We need the upper deck of an 8-inch quadcopter, 2,000 a year. It carries a strapped-on battery of 0.9 kg, which presses with 56 N in a full climb. Coordinates start midway between the rotor rows, y toward the tail.

It rests on eight 5 mm posts, tapped M3, at (±22.5, -138.5), (±34.5, -44), (±32, 33) and (±20.5, 113.5). The screws allow 2 mm of thickness.

An action-camera tray hangs on rubber dampers in 6.5 mm holes at (±31.5, -116.5) and (±36, -82.5). Propeller discs of 101.6 mm radius turn at this height about (±143, -110) and (±133.5, 110), and may come 1 mm closer under thrust.

The pilot's camera pivots below at y = -116.5 and looks up to 40°, so leave 30 mm of width open ahead of it. The battery lead drops at the tail. Keep it light and proof against wet.

The damper holes leave little room beside the front propellers. I give them ears of only 5.5 mm radius. The rear ear then clears the disc by 110.5 - 101.6 - 5.5 = 3.4 mm, more than the 1 mm that thrust takes.

The plate is 2 mm 7075-T6, milled and anodised. It is 48 mm wide at the middle and 38 mm toward the tail. The nose is a fork, open by more than 35 mm ahead of the camera, and a round notch at the tail passes the battery lead.

Windows and pockets from below save weight. The pockets leave a 0.6 mm floor, with a spine under the battery, ties between the middle posts and rails toward the ears. Solid lands of 8 mm radius surround the four middle posts, which are nearest the battery. The plate is turned once, for the lead-ins on its upper face.

The part in build123d (millimetres):

```python
"""Top plate."""

import math
from collections import namedtuple
from build123d import *

Round = namedtuple("Round", "x y r")
UP = (0, 0, 1)
PLATE = 2
CORNER = 1.5  # smallest inside radius, for a 2.5 mm cutter
LEAD_IN = 0.3  # on the side of a hole that its screw or post enters
FLOOR = 0.6
RIM = 1
RIB = 1.5
CLAMP_BOSS = 4
POST_LAND = 8
LEAST_FIELD = 4  # mm2; smaller ones stay solid
M3_CLEAR = 3.2
NOSE_POST, FRONT_POST, REAR_POST, TAIL_POST = (22.5, -138.5), (34.5, -44), (32, 33), (20.5, 113.5)
LOBE = 4.7
FRONT_EAR, BACK_EAR, EAR_R, EAR_HOLE = (31.5, -116.5), (36, -82.5), 5.5, 6.5
TOP_HALF, TOP_TAIL_HALF, TAIL_NOTCH = 24, 19.2, 15.5
TOP_OUTLINE = [
    Round(0, -114.5, -18.5), (26.2, -119.5, 5), Round(*NOSE_POST, LOBE), Round(*FRONT_EAR, EAR_R),
    Round(37.3, -99.8, -11.3), Round(*BACK_EAR, EAR_R), (TOP_HALF, -77.4, 8),
    (TOP_HALF, FRONT_POST[1] - LOBE, 2.5), Round(*FRONT_POST, LOBE), (TOP_HALF, -36.5, 7),
    (TOP_HALF, 26.5, 5), Round(*REAR_POST, LOBE), (TOP_TAIL_HALF, 46, 12),
    (TOP_TAIL_HALF, 92.5, 8), (TAIL_POST[0] + LOBE, 101, 6), Round(*TAIL_POST, LOBE), Round(0, TAIL_POST[1], -TAIL_NOTCH),
]
CHEVRON_PITCH, CHEVRON_ROWS, CHEVRON_HEIGHT = 25, 3, 11
WIDE_CHEVRON = (6, 18, -28, 11.5)  # inner x, outer x, y of the first one's rear corner, sweep
NARROW_CHEVRON = (4, 14, 42, 9)
STRAP_WINDOW = [(11.5, -75.5, CORNER), (14.5, -77, 2), (19.7, -74, 2), (19.7, -51.8, CORNER), (11.5, -55.5, 4)]
EAR_WINDOW = [(8.3, -92, 2), (14, -95.3, 4), (23, -93, 2), (15, -82.8, 2.5), (8.3, -87.5, 2.5)]
LEAD_WINDOW = [(0, -79.7, 10), (6.3, -81.2, 2), (6.3, -66.5, CORNER), (4, -65.2, CORNER), (0, -68.5, CORNER)]
NOSE_HOLE_Y = -87.3
TOP_RIBS = [  # a spine under the battery, rails past the posts, ties from post to post, and rails under the camera ears
    [(0, -44), (0, 33)], [(23.2, -54), (23.2, -28)], [(23.2, 20), (18.4, 52)], [FRONT_POST, (0, FRONT_POST[1])], [REAR_POST, (0, REAR_POST[1])],
    [(8.8, -46), (8.8, -98)], [(22, -70), (26, -98)],
]


def contour(nodes):
    """The face inside an anticlockwise list of corners and rounds, bounded by tangent lines and arcs."""
    centres = [Vector(n[0], n[1]) for n in nodes]
    wraps = [n.r if isinstance(n, Round) else 0 for n in nodes]
    ways = []
    for k in range(len(nodes)):
        span = centres[k] - centres[k - 1]
        ways.append(span.normalized().rotate(Axis.Z, -math.degrees(math.asin((wraps[k] - wraps[k - 1]) / span.length))))
    arcs = []
    for node, centre, wrap, way_in, way_out in zip(nodes, centres, wraps, ways, ways[1:] + ways[:1]):
        back = 0 if wrap else node[2] * math.tan(math.radians(way_in.get_angle(way_out)) / 2)
        start = centre + way_in.rotate(Axis.Z, -90) * wrap - way_in * back
        end = centre + way_out.rotate(Axis.Z, -90) * wrap + way_out * back
        arcs.append(Edge.make_tangent_arc(start, way_in, end))
    lines = [Edge.make_line(a @ 1, b @ 0) for a, b in zip(arcs, arcs[1:] + arcs[:1])]
    return Face(Wire([edge for pair in zip(arcs, lines) for edge in pair]))


def opposite(nodes):
    """The same nodes on the -x side, still anticlockwise."""
    return [Round(-n.x, n.y, n.r) if isinstance(n, Round) else (-n[0], *n[1:]) for n in reversed(nodes)]


def whole(half):
    return half + opposite([n for n in half if n[0]])


def symmetric(half):
    return contour(whole(half))


def pair(nodes):
    return [nodes, opposite(nodes)]


def both_sides(*places):
    return [(side * x, y) for x, y in places for side in (1, -1)]


def chevrons(inner, outer, first, sweep, rows=CHEVRON_ROWS):
    tips = [first + row * CHEVRON_PITCH for row in range(rows)]
    return [window for y in tips for window in pair([
        (outer, y - CHEVRON_HEIGHT, 2), (outer, y, CORNER), (inner, y - sweep, 2), (inner, y - sweep - CHEVRON_HEIGHT, CORNER)])]


def mouths(edges, *diameters):
    """The rims of the holes of these sizes."""
    return [edge for edge in edges.filter_by(GeomType.CIRCLE) if edge.is_closed and round(2 * edge.radius, 2) in diameters]


def pockets(plate, bosses, ribs):
    """The fields of a plate's underside between its rims, its bosses {radius: places} and its ribs, which are given for the +x half."""
    face = Pos(Z=-PLATE) * plate.faces().sort_by(Axis.Z)[-1]
    with BuildSketch() as cores:
        offset(Face(face.outer_wire()), -RIM - CORNER, mode=Mode.ADD)
        offset([Face(window) for window in face.inner_wires()], RIM + CORNER, mode=Mode.SUBTRACT)
        for radius, places in bosses.items():
            with Locations(places):
                Circle(radius + CORNER, mode=Mode.SUBTRACT)
        for rib in ribs:
            for start, stop in zip(both_sides(*rib), both_sides(*rib[1:])):
                SlotCenterPoint((Vector(start) + Vector(stop)) / 2, stop, RIB + 2 * CORNER, mode=Mode.SUBTRACT)
    return offset([core for core in cores.faces() if core.area > LEAST_FIELD], CORNER, mode=Mode.PRIVATE)


POST_PLACES, END_PLACES = both_sides(FRONT_POST, REAR_POST), both_sides(NOSE_POST, TAIL_POST)

ears = both_sides(FRONT_EAR, BACK_EAR)
with BuildPart() as plate:
    extrude(symmetric(TOP_OUTLINE), PLATE)
    for window in (*chevrons(*WIDE_CHEVRON), *chevrons(*NARROW_CHEVRON), *pair(STRAP_WINDOW), *pair(EAR_WINDOW), whole(LEAD_WINDOW)):
        extrude(contour(window), PLATE, mode=Mode.SUBTRACT)
    with Locations(ears, (0, NOSE_HOLE_Y)):
        Hole(EAR_HOLE / 2)
    extrude(pockets(plate, {POST_LAND: POST_PLACES, CLAMP_BOSS: END_PLACES, EAR_R: ears}, TOP_RIBS), PLATE - FLOOR, UP, mode=Mode.SUBTRACT)
    with Locations(POST_PLACES + END_PLACES):
        Hole(M3_CLEAR / 2)
    chamfer(mouths(plate.edges().group_by(Axis.Z)[-1], M3_CLEAR), LEAD_IN)

result = plate.part
```
